An operator in work gloves turns a machine's main switch with this red handle, a quarter turn on the cabinet door. It fits over a 16 mm stem that ends 16.5 mm in front of the handle's back plane. The stem's last 12 mm has four keyways, three 3.2 mm wide and one 4.4, a quarter turn apart and cut in to 3.3 mm from the axis, and a 2.9 x 13 screw holds the handle along the axis. A fixed tower 24 mm across ends 0.3 mm behind the back plane, and a yellow plate 64 mm square lies 3 mm behind it. The switch is expected to need 2.2 Nm at its peak, with at most 50 N from the hand, and somebody may lean on the grip with 150 N. Nothing may sweep beyond 75 mm from the axis. The front is hosed down, and 50,000 are made a year.

At 2.2 Nm and 50 N the grip must be at least 44 mm from the axis. The ball's centre is at 55.3 mm, which brings the hand force to 40 N, and the 22.5 mm ball sweeps 66.5 mm. The arm rises at 24°, so the back of the ball stands about 36 mm in front of the plate's face and a gloved hand fits behind it.

The handle is moulded in red PA6-GF30, which stands the abuse load: 150 N gives 8.3 Nm at the stem. The estimate for the arm is 53 MPa, to be tested. A solid arm and ball would sink and cool slowly, so both are hollow from behind, with walls mostly of 3 to 4.5 mm. Beside the boss the arm is still up to 6.6 mm thick and may sink, and the ball's wall thins to 1 mm at its rim. The mould parts on the plane through the axis and the arm, and slides draw the hollows and the padlock's hole.

Four keys, one wider, engage the stem over 11.5 mm and allow only one position. The screw sits in a deep well, on 3 mm of material over the stem's end. A 38 mm skirt covers the tower, and a pointer on it shows the position.

A machine's main switch must allow a padlock at OFF (IEC 60204-1); without one, somebody could switch on while another works on the machine. So a lug on the skirt and boss, a quarter turn from the arm, carries a sliding bolt. The lug points down at OFF and reaches 33.5 mm from the axis, and the bolt's thumb tab 37 mm. It is cored from behind, to walls of about 3 to 5 mm. The padlock's hole must not go through the arm, which is hollow and at most 14.5 mm thick and would no longer stand the 150 N.

At OFF the bolt slides 9 mm deep into the fixed plate and clears an 8.5 mm hole across the lug. A padlock's 8 mm shackle in that hole keeps the bolt home; behind a 5 mm shackle it can back out by 3.75 mm and still stands 5.2 mm deep. Anywhere else the bolt stops on the plate's face and covers the hole. Drawn back, it clears the plate by 2.5 mm.

The bolt is a new piece, asked for in PA6-GF30: 6 mm thick, 9 mm wide and 12.5 mm long, with a tongue 5 mm wide and 9 mm long behind. Its thumb tab is 4 mm square and stands 4 mm in front of the tongue's shoulders, and a sprung edge holds the bolt where it is put. It goes into the lug from behind before the handle goes on the stem, and the plate then keeps it in. The plate's designer is asked for a slot 25.2 mm below the axis, 6.6 mm across and 5.6 mm high, free to 10 mm deep, with a 2 mm rib on the frame behind at each side of it to take the load. The slot lies in front of the door's seal.

If somebody leans on the locked handle, 8.3 Nm at 25.2 mm puts 330 N on the bolt. At 7.8 mm from the lug that bends the 9 by 6 mm section with about 48 MPa. Behind a 5 mm shackle the bolt's shoulders can back into the lug, and the tongue's 5 by 6 mm section then takes the same load with about 86 MPa, not far below the 100 MPa or so that damp PA6-GF30 stands. Bolt and lug are to be tested with the arm, with a 5 mm shackle as well as an 8 mm one.

CAD program (CadQuery, mm):

```python
"""Lever."""

import math

import cadquery as cq

DRAFT = 0.5
WALL = 2
PLAY = 0.3
SCREW_HOLE = 3.2
SCREW_WELL = 6.2
FRAME_D = 8.5
BEZEL_D = 9
STEM_D = 16
STEM_END = 37
SPLINE_L = 12
KEY_W = 2.8
MASTER_KEY = 4
KEY_R = 3.7
LEVER_Z = FRAME_D + BEZEL_D + 3
SKIRT_D, SKIRT_H, BOSS_D, BOSS_TIP, BOSS_H = 38, 6, 25, 20, 29.5
ARM_Z, ARM_RISE, ARM_L, ARM_D, ARM_TIP, BALL_D = 15, 24, 60.5, 14.5, 10.5, 22.5
STEM_TOP = STEM_END - LEVER_Z
LEVER_WALL, ARM_WALL, GROOVE_W, GROOVE_Z, RIM_D, RIM_Z = 3, 4, 4, 23.5, 19.5, 6.3
LUG_W, LUG_H, LUG_END = 15, 24, 33.5
BOLT_R, BOLT_W, BOLT_T, TAB_T, TAB_TOP = 25.2, 9, 6, 4, 16.5  # the padlock's bolt and its thumb tab
SHACKLE_D, SHACKLE_Z = 8.5, 14  # for a padlock's 8 mm shackle


ARM = cq.Location((0, 0, ARM_Z), (0, 1, 0), -ARM_RISE)
BALL = cq.Vector(*(ARM * cq.Location((ARM_L, 0, 0))).toTuple()[0])


def level(z0, z1, at=(0, 0)):
    """A workplane at z0 that faces z1."""
    return cq.Workplane(cq.Plane((at[0], at[1], z0), (1, 0, 0), (0, 0, 1 if z1 > z0 else -1)))


def block(w, h, z0, z1, at=(0, 0)):
    """A drafted wall or pocket."""
    return level(z0, z1, at).rect(w, h).extrude(abs(z1 - z0), taper=DRAFT)


def post(d, z0, z1, at=(0, 0), draft=DRAFT):
    """A drafted boss or hole."""
    return level(z0, z1, at).circle(d / 2).extrude(abs(z1 - z0), taper=draft)


def arm_hollow():
    """What is cored out of the back of the lever's arm"""
    root = SKIRT_D / 2 + 0.5
    slot = (
        cq.Workplane("XY", origin=((BALL.x + root) / 2, 0, GROOVE_Z))
        .placeSketch(cq.Sketch().rect(BALL.x - root, GROOVE_W).vertices().fillet(1).reset())
        .extrude(BALL.z + 4 - GROOVE_Z, taper=DRAFT)
    )
    roof = ARM * cq.Location((0, 0, 0), (0, 1, 0), 2) * cq.Location((0, 0, ARM_D / 2 - ARM_WALL))
    above = cq.Workplane(cq.Plane(roof)).box(3 * ARM_L, 3 * ARM_L, ARM_L, centered=(True, True, False))
    channel = (
        cq.Workplane("ZY", origin=(BALL.x, 0, GROOVE_Z + 0.4 - 13 / 2))
        .placeSketch(cq.Sketch().rect(13, GROOVE_W + 2.5).vertices().fillet(0.8).reset())
        .extrude(BALL.x - BOSS_D / 2, taper=DRAFT)
    )
    return slot.cut(above).union(channel)


inside = BOSS_H - LEVER_WALL

skirt_top, neck, tip = (SKIRT_D / 2 - 0.5, SKIRT_H), (BOSS_D / 2, SKIRT_H + 1.5), (BOSS_TIP / 2, BOSS_H)
profile = cq.Sketch().polygon([(0, 0), (SKIRT_D / 2, 0), skirt_top, neck, tip, (0, BOSS_H), (0, 0)])
for corner, radius in zip((tip, neck, skirt_top), (1, 2.5, 4.5)):
    nearest = cq.selectors.NearestToPointSelector((corner[0], corner[1], 0))
    profile = profile.vertices(nearest).fillet(radius).reset()
lever = cq.Workplane("YZ").placeSketch(profile).revolve(360, (0, 0), (0, 1))

arm = cq.Solid.makeCone(ARM_D / 2, ARM_TIP / 2, ARM_L).moved(ARM * cq.Location((0, 0, 0), (0, 1, 0), 90))
ball = cq.Workplane(cq.Plane(ARM * cq.Location((ARM_L, 0, 0), (0, 1, 0), 90))).sphere(BALL_D / 2)
ball_neck = (ARM * cq.Location((ARM_L - BALL_D / 2, 0, 0))).toTuple()[0]
lever = (
    lever.union(cq.Workplane(obj=arm))
    .union(ball)
    .edges(cq.selectors.NearestToPointSelector(ball_neck))
    .fillet(2)
)

pointer = (
    cq.Workplane("XY")
    .box(3, 3, WALL, centered=(True, True, False))
    .edges("|Z")
    .fillet(0.5)
    .rotate((0, 0, 0), (0, 0, 1), 45)
    .translate((1 - SKIRT_D / 2, 0, 0))
)
lever = lever.union(pointer)

# Lug for the padlock, on the side that points down at OFF; the shackle's hole is clear only when the bolt is home
lug = (
    cq.Workplane("XZ", origin=(0, 0, (LUG_H + PLAY) / 2))
    .placeSketch(cq.Sketch().rect(LUG_W, LUG_H - PLAY).vertices().fillet(2).reset())
    .extrude(LUG_END, taper=DRAFT)
)
shackle = cq.Workplane("YZ", origin=(0, -BOLT_R, SHACKLE_Z)).circle(SHACKLE_D / 2).extrude(LUG_W, both=True)
lever = (
    lever.union(lug)
    .cut(block(BOLT_T, 3.4, 0, LUG_H - ARM_WALL, (0, -13.9)))  # cores the lug's root
    .cut(block(BOLT_T + 2 * PLAY, BOLT_W + 2 * PLAY, 0, LUG_H - LEVER_WALL, (0, -BOLT_R)))
    .cut(block(TAB_T + 2 * PLAY, 8, 0, TAB_TOP, (0, -BOLT_R - BOLT_W / 2 - 3)))
    .cut(shackle)
)

# Arm and ball are hollow from behind
lever = lever.cut(arm_hollow())
dome_r = BALL_D / 2 - LEVER_WALL
middle, end = math.radians(45.5), math.radians(1)
dome = (
    cq.Workplane("YZ", origin=BALL.toTuple())
    .moveTo(0, dome_r)
    .threePointArc(
        (dome_r * math.cos(middle), dome_r * math.sin(middle)),
        (dome_r * math.cos(end), dome_r * math.sin(end)),
    )
    .polarLine(BALL_D, -89)
    .hLineTo(0)
    .close()
    .revolve(360, (0, 0), (0, 1))
)
lever = lever.cut(dome)
lever = lever.cut(post(RIM_D, BALL.z - BALL_D, BALL.z - RIM_Z, (BALL.x, 0)))  # blunts the ball's rim

# Hollow skirt, bore with four keys, one wider so that it fits one way, and the screw's well
inner, outer = STEM_D / 2 + 2.5, SKIRT_D / 2 - 2.5
groove = (
    cq.Sketch()
    .polygon([(inner, 0), (outer, 0), (outer - 0.5, SKIRT_H - 2.5), (inner + 0.2, SKIRT_H - 1), (inner, 0)])
    .vertices("not <Y")
    .fillet(1.8)
    .reset()
)
lever = lever.cut(cq.Workplane("YZ").placeSketch(groove).revolve(360, (0, 0), (0, 1)))
lever = lever.cut(post(STEM_D + 0.1, 0, inside))
key_end = STEM_TOP - SPLINE_L + 0.5
lever = (
    lever.union(block(5, KEY_W + PLAY, inside, key_end, (KEY_R + 2.3, 0)))
    .union(block(5, MASTER_KEY + PLAY, inside, key_end, (-KEY_R - 2.3, 0)))
    .union(block(KEY_W + PLAY, 5, inside, key_end, (0, KEY_R + 2.3)))
    .union(block(KEY_W + PLAY, 5, inside, key_end, (0, -KEY_R - 2.3)))
    .union(post(9.5, inside, STEM_TOP))
    .cut(post(SCREW_WELL, BOSS_H, STEM_TOP + LEVER_WALL))
    .cut(post(SCREW_HOLE, STEM_TOP, STEM_TOP + LEVER_WALL, draft=0))
)

result = lever
```
